- Job: carries air from a fan outlet up through a ventilation unit's roof, and takes the duct on top.
- Heights are from the fan deck's upper face.
- Below: a foam ring on the deck, 133 mm outside, 117 mm bore, 6 mm thick, to be squeezed to 4 mm.
- Inside: an anemometer ring of 105 mm diameter reaches up to 18 mm.
- A 6 mm push-in sensor enters from the front at 23 mm, pointing at the axis.
- Roof sheet, 1 mm thick, at 90 to 91 mm: it holds the collar, and its hole is cut to suit.
- Top panel's outer face at 110 mm; the collar stands 8 to 15 mm above it.
- Duct: 125 mm male fitting to EN 1506, pushed in by hand.
- Moist air, up to 600 Pa; drips outside.
- 6,000 a year.

The collar is a plain tube, since foam ring, roof hole and duct are all round and on one axis. The bore is 125.4 mm, so that a 125 mm fitting slides in.

I make it from 1 mm galvanised steel, rolled, seam welded and powder coated against moisture. The outside is then 127.4 mm, which lands well within the foam ring's 117 to 133 mm. Steel can also be swaged tight into the roof sheet, with no flange or screws.

Its foot stands 4 mm above the deck, to squeeze the foam by a third. With a length of 116 mm, its top is at 120 mm, 10 mm proud of the panel.

The 6 mm sensor hole is 19 mm above the foot. Its lower edge clears the anemometer ring by 2 mm. It goes through the front wall only, and the weld seam must be kept away from it.

The part in FreeCAD (millimetres):

```python
"""Long collar. z = 0 is its foot, 4 mm above the fan deck's upper face; the front is -Y.

BASE, TOP, LID, COLLAR_TOP, DECK, LONG_FOOT and HALL_Z are heights in the whole unit, where the deck's upper face is at 383.
"""

import FreeCAD as App
import Part
from FreeCAD import Vector

T = 1
HEIGHT = 442
BASE = 53
TOP = BASE + HEIGHT
LID = TOP - 2
DUCT = 125.4
COLLAR_TOP = LID + 10
COLLAR = DUCT + 2 * T
SEAL_GAP = 4
DECK = 382
LONG_FOOT = DECK + T + SEAL_GAP  # the long collars end in foam on the deck
MOUNT = 3
VANE_Z = 10
HALL_Z, HALL_HOLE = DECK - MOUNT + VANE_Z + 17, 6

low = LONG_FOOT

collar = Part.makeCylinder(COLLAR / 2, COLLAR_TOP - low).cut(
    Part.makeCylinder(DUCT / 2, COLLAR_TOP - low)
)
hall_hole = Part.makeCylinder(
    HALL_HOLE / 2, 2 * 3.5, Vector(0, -DUCT / 2 - 3.5, HALL_Z - low), Vector(0, 1, 0)
)

result = collar.cut(hall_hole)
Part.show(result)
```
